A robot's elbow uses the same motor as its shoulder, but a smaller reducer. This part joins the two.

Datum: the motor's flange face, with the reducer at negative z.
- Motor: Ø110 flange; Ø82.6 spigot, 3 mm long. Sixteen M5 screws on Ø100 come through the flange and reach 10 mm beyond it. An O-ring groove in the flange, from Ø85.4 to Ø89.6, needs a whole face opposite.
- Reducer: face at z = −10, Ø85 outside, sixteen M4 threads on Ø77.
- A Ø62 wave generator on the motor's shaft is passed through to the reducer.
- This part and the motor's flange sit in a Ø110.1 bore of the housing.
- Peak torque: 157 N·m.
- The reducer's grease must stay in. The reducer's face has no O-ring, so that joint is closed with flange sealant.
- One per robot: 300 a year.

Two pilots must share one axis, so this is a turned ring, in 6061-T6 and drilled afterwards. Its outside is 109.97 mm, to locate in the housing's bore with 0.13 mm of play.

On the reducer's side an Ø85 recess, 3 mm deep, centres the reducer. On the motor's side an Ø82.6 recess takes the spigot. It is 3.3 mm deep for a spigot of 3, so the motor bears on its flange alone. The Ø65 bore between them passes the wave generator with 1.5 mm all round.

The M4 heads must sink below the motor's spigot. Their seats lie at z = −7.2, which leaves 2.8 mm of metal under each head and 0.2 mm above it. The counterbores are only 7.5 mm wide, so they stop 0.45 mm short of the O-ring's groove.

Sixteen M5 threads run through the outer rim, with 10 mm engaged. At peak, each M4 carries 157 / (0.0385 × 16) = 255 N, by friction.

CAD program (build123d, mm):

```python
"""Adapter ring."""

import math
from collections import namedtuple
from build123d import *

PITCHES = {2.5: 0.45, 3: 0.5, 4: 0.7, 5: 0.8, 6: 1.0, 8: 1.25, 10: 1.5, 12: 1.75}
CLEAR = {2.5: 2.9, 3: 3.4, 4: 4.5, 5: 5.5, 6: 6.6, 8: 9, 10: 11}  # through holes
FIT = 0.03
Gear = namedtuple("Gear", "outer spline length ring out_pcd in_pcd out_count in_count screw wave")
SIZE_32 = Gear(142, 110, 46, 24, 132, 100, 12, 16, 5, 80)
SIZE_25 = Gear(110, 85, 38, 20, 102, 77, 12, 16, 4, 62)
MOTOR_FLANGE = 110
MOTOR_SPIGOT = 82.6
ADAPTER_H = 10


def polar(r, degrees):
    return (r * math.cos(math.radians(degrees)), r * math.sin(math.radians(degrees)))


def circle(pcd, count, first=0):
    return [polar(pcd / 2, first + 360 * k / count) for k in range(count)]


def up(z, x=0, y=0):
    return Plane((x, y, z), (1, 0, 0), (0, 0, 1))


def outline(points, plane=Plane.XY, r=0):
    """A polygon, its corners rounded by r."""
    with BuildSketch(plane) as sketch:
        with BuildLine():
            Polyline(*points, close=True)
        make_face()
        if r:
            fillet(sketch.vertices(), r)
    return sketch.sketch


def half_section(points):
    """(radius, z) corners, to be revolved about Z."""
    return outline(points, Plane.XZ)


Cut = namedtuple("Cut", "kind name plane spots size depth more", defaults=[None])


def drilled(name, plane, spots, d, depth):
    return Cut("drill", name, plane, spots, d, depth)


def tapped(name, plane, spots, thread, depth, pitch=None):
    return Cut("tap", name, plane, spots, thread, depth, pitch or PITCHES[thread])


def sunk(name, plane, spots, d, rise):
    """A counterbore or spot face whose floor is the plane."""
    return Cut("sink", name, plane.offset(rise), spots, d, rise)


def tap_drill(cut):
    return math.floor((cut.size - cut.more) * 20 + 0.501) / 20


def tap_room(cut):
    return 2 * cut.more


def cutter(cut):
    """The metal that one feature takes away, below z = 0."""
    if cut.kind in ("face", "pocket"):
        shape = Solid.make_box(*cut.size, cut.depth, Plane((-cut.size[0] / 2, -cut.size[1] / 2, -cut.depth)))
        return shape.fillet(cut.more, shape.edges().filter_by(Axis.Z)) if cut.more else shape
    r, z = cut.size / 2, -cut.depth
    if cut.kind == "tap":
        core, floor = tap_drill(cut) / 2, z - tap_room(cut)
        points = [(0, 0), (r, 0), (r, z), (core, z), (core, floor), (0, floor - 0.364 * core)]
    elif cut.kind == "drill":
        points = [(0, 0), (r, 0), (r, z), (0, z - 0.364 * r)]
    elif cut.kind == "ream":
        points = [(0, 0), (r, 0), (r, z), (r - 0.1, z), (r - 0.1, z - 0.6), (0, z - 0.6 - 0.364 * (r - 0.1))]
    elif cut.kind == "cone":
        points = [(0, 0), (r, 0), (0, z)]
    elif cut.kind == "neck":
        points = [(r - 0.5, 0), (cut.more / 2, 0), (cut.more / 2, z), (r, z), (r, -0.5)]
    elif cut.kind == "side_groove":
        points = [(r, 0), (cut.more / 2, 0), (cut.more / 2, z), (r, z)]
    elif cut.kind == "groove":
        points = [(r - cut.more / 2, 0), (r + cut.more / 2, 0), (r + cut.more / 2, z), (r - cut.more / 2, z)]
    elif cut.kind == "bore" and cut.more[1]:
        points = [(0, 0), (r + cut.more[1], 0), (r, -cut.more[1]), (r, z), (0, z)]
    else:
        points = [(0, 0), (r, 0), (r, z), (0, z)]
    return Solid.revolve(Face(Wire.make_polygon([(x, 0, h) for x, h in points])), 360, Axis.Z)


def machine(cuts):
    """Takes the features out of the part that is being built."""
    for cut in cuts:
        tool = cutter(cut)
        add([tool.moved(cut.plane.location * Pos(*spot)) for spot in cut.spots], mode=Mode.SUBTRACT)


def in_holes(gear, first=0):
    return circle(gear.in_pcd, gear.in_count, first)


def turned(profile):
    outside, inside = profile
    return half_section(outside + (inside or [(0, outside[0][1]), (0, outside[-1][1])])[::-1])


def stepped(*steps, lead=0.5, inside=False):
    """A turned outline from (diameter, from, to) steps, with a lead-in on every edge that stands out."""
    points, way = [], 1 if inside else -1
    for k, (d, z0, z1) in enumerate(steps):
        for other, z, inward in ((k - 1, z0, 1), (k + 1, z1, -1)):
            drop = (steps[other][0] - d) * way / 2 if 0 <= other < len(steps) else 2
            edge = (d / 2 + way * lead if drop > lead + 0.3 else steps[other][0] / 2, z)
            points += [edge, (d / 2, z + inward * lead)][::inward] if drop > 0 else [(d / 2, z)]
    return list(dict.fromkeys(points))


ADAPTER_RECESS = 3.3  # deeper than the motor's spigot is long, so that only the flange bears
ADAPTER = (stepped((MOTOR_FLANGE - FIT, -ADAPTER_H - 3, 0)),
           stepped((SIZE_25.spline, -ADAPTER_H - 3, -ADAPTER_H), (SIZE_25.wave + 3, -ADAPTER_H, -ADAPTER_RECESS), (MOTOR_SPIGOT, -ADAPTER_RECESS, 0), inside=True))
ADAPTER_SEAT = -7.2
ADAPTER_CUTS = [tapped("drive screws", up(0), in_holes(SIZE_32), 5, ADAPTER_H + 5), sunk("heads", up(ADAPTER_SEAT), in_holes(SIZE_25), 7.5, -ADAPTER_SEAT),
                drilled("reducer screws", up(ADAPTER_SEAT), in_holes(SIZE_25), CLEAR[4], 3.5)]

with BuildPart() as ring:
    revolve(turned(ADAPTER), Axis.Z)
    machine(ADAPTER_CUTS)

result = ring.part
```
